This plate carries the fingers and palm of a three-finger hand. x runs across, y toward the fixed finger; heights run forward from the plate's rear face.

- Fixed finger: tab 17 wide, seated at height 13.5 from y 10.5 outward. M2.5 screws at x ±4.8 and a Ø2.5 dowel at x 0, all at y 15.3. Tilt: 2 N m about x, 7 about y.
- Two swivel housings behind, at x ±30: noses Ø18.96; M3 threads at (20.6, 9.4), (39.4, -9.4), (-20.6, -9.4), (-39.4, 9.4).
- Wrist bracket behind: M3 threads at x ±6.5, y -2 and -15; Ø3 dowels at x ±6.5, y -8.5.
- Palm legs: ends at height 5, M3 threads at x ±13, y ±6.
- The outer fingers' arms, 17 wide, swing about x ±30 at heights 9.5 to 13.5. Stop them 2° beyond parallel to y, against 1.71 N m.
- Outline within 98 × 38.
- Ten a year.

The palm's legs end at height 5, so the plate is 5 mm thick, with a round-ended outline of 97 × 37 mm. It is milled from 6061, with the finger's seat and the stops left standing from the solid.

The seat is a block 17 mm wide that rises to 13.5. Over its outer edge, 3.2 mm away, 2 N m pulls each M2.5 screw with 310 N; sideways, 7 N m pulls one with about 500 N. The threads are 6 mm deep.

A ridge runs out from both sides of the block to height 12.5, so it overlaps the swinging arms by 3 mm. Its ends slope by 2° and meet an arm's side flat. At 1.71 N m the force there is at most about 130 N. The ridge's lower edge slants away from the nearby housing screw.

The rear face is milled and both Ø19 housing seats are bored from the back in one set-up. The housings are screwed against that face, which keeps the swivel axes parallel; the bores hold them 60 mm apart.

The part in OpenSCAD (millimetres):

```openscad
// Palm plate. z runs forward, with the rear face at z = -30.5: z is the brief's height less 30.5.

$fn = 96;
eps = 0.01;

PITCH = 30;  // from the plate's middle to a swivel axis, and to the fixed finger's joint
HOME = 2;  // degrees beyond parallel at which the outer fingers' arms stop
PRESS = 0.02;  // off a hole that holds a pin
LEAD = 0.3;  // lead-in chamfer
THREAD_PITCH = 0.45;  // M2.5
CLEARANCE = 3.4;  // M3
DRILL_POINT = 140;
THREAD_DEEP = 6;
PLAY = 0.03;  // on a hole that slips over a pin or shaft
TAB_ROW = -14.7;
TAB_BACK = -17;
TAB_SCREWS = [for (s = [-1, 1]) [s * 4.8, TAB_ROW]];
TAB_DOWEL = 2.5;
PLATE_FRONT = -25.5;
PLATE_BACK = -30.5;
PLATE_HIGH = 37;
SEAT_WIDE = 17;  // the fixed finger's seat
SEAT_LOW = 10.5;
RIDGE_LOW = 13;  // the ends of a ridge beside that seat stop the outer fingers' arms
RIDGE_FRONT = -18;
LEG_X = 13;
LEG_Y = 6;
LEG_SCREWS = [for (a = [-1, 1], b = [-1, 1]) [a * LEG_X, b * LEG_Y]];
HOUSING_SCREWS = [for (s = [-1, 1]) [s * 9.4, -s * 9.4]];
PLATE_SINK = [6, 3];
HOUSING_NOSE = 19;
BRACKET_SCREWS = [for (a = [-1, 1], y = [-15, -2]) [a * 6.5, y]];
BRACKET_DOWELS = [for (s = [-1, 1]) [s * 6.5, -8.5]];
DOWEL = 3;

SWIVEL_AXES = [for (s = [-1, 1]) [s * PITCH, 0]];
TAB_SEATS = [for (p = TAB_SCREWS) p + [0, PITCH]];
TAB_PIN = [0, TAB_ROW + PITCH];
PLATE_THICKNESS = PLATE_FRONT - PLATE_BACK;
RIDGE_END = [for (y = [RIDGE_LOW, PLATE_HIGH / 2])
    [PITCH - SEAT_WIDE / 2 / cos(HOME) - y * tan(HOME), y]];
PLATE_HOUSING_SCREWS = [for (p = SWIVEL_AXES, q = HOUSING_SCREWS) p + q];

module places(z, points) {
    for (p = points)
        translate([p[0], p[1], z])
            children();
}

// A hole down from the origin, with a lead-in and the drill's point if asked for.
module hole(d, depth, lead = 0, point = false) {
    tip = d / 2 / tan(DRILL_POINT / 2);
    hull() {
        translate([0, 0, -depth])
            cylinder(h = depth + eps, d = d);
        if (point)
            translate([0, 0, -depth - tip])
                cylinder(h = tip, r1 = 0, r2 = d / 2);
    }
    if (lead > 0)
        translate([0, 0, -lead])
            cylinder(h = lead + eps, r1 = d / 2, r2 = d / 2 + lead + eps);
}

module blind_thread(d, depth) {
    hole(d, depth);
    hole(d - THREAD_PITCH, depth + 2 * THREAD_PITCH, point = true);
}

module ridge() {
    half = concat([[SEAT_WIDE / 2, SEAT_LOW]], RIDGE_END);
    polygon(concat(half, [for (i = [len(half) - 1 : -1 : 0]) [-half[i][0], half[i][1]]]));
}

module blank() {
    translate([0, 0, PLATE_BACK]) {
        linear_extrude(PLATE_THICKNESS)
            hull()
                for (p = SWIVEL_AXES)
                    translate(p)
                        circle(d = PLATE_HIGH);
        linear_extrude(TAB_BACK - PLATE_BACK)
            translate([-SEAT_WIDE / 2, SEAT_LOW])
                square([SEAT_WIDE, PLATE_HIGH / 2 - SEAT_LOW]);
        linear_extrude(RIDGE_FRONT - PLATE_BACK)
            ridge();
    }
}

module palm_plate() {
    difference() {
        blank();
        places(PLATE_BACK, SWIVEL_AXES)
            rotate([180, 0, 0])
                hole(HOUSING_NOSE, PLATE_THICKNESS + eps, LEAD);
        places(PLATE_FRONT, PLATE_HOUSING_SCREWS)
            hole(PLATE_SINK[0], PLATE_SINK[1]);
        places(PLATE_FRONT, concat(PLATE_HOUSING_SCREWS, BRACKET_SCREWS, LEG_SCREWS))
            hole(CLEARANCE, PLATE_THICKNESS + eps);
        places(PLATE_FRONT, BRACKET_DOWELS)
            hole(DOWEL + PLAY, PLATE_THICKNESS + eps);
        places(TAB_BACK, TAB_SEATS)
            blind_thread(2.5, THREAD_DEEP);
        places(TAB_BACK, [TAB_PIN])
            hole(TAB_DOWEL - PRESS, TAB_BACK - PLATE_BACK + eps);
    }
}

palm_plate();
```
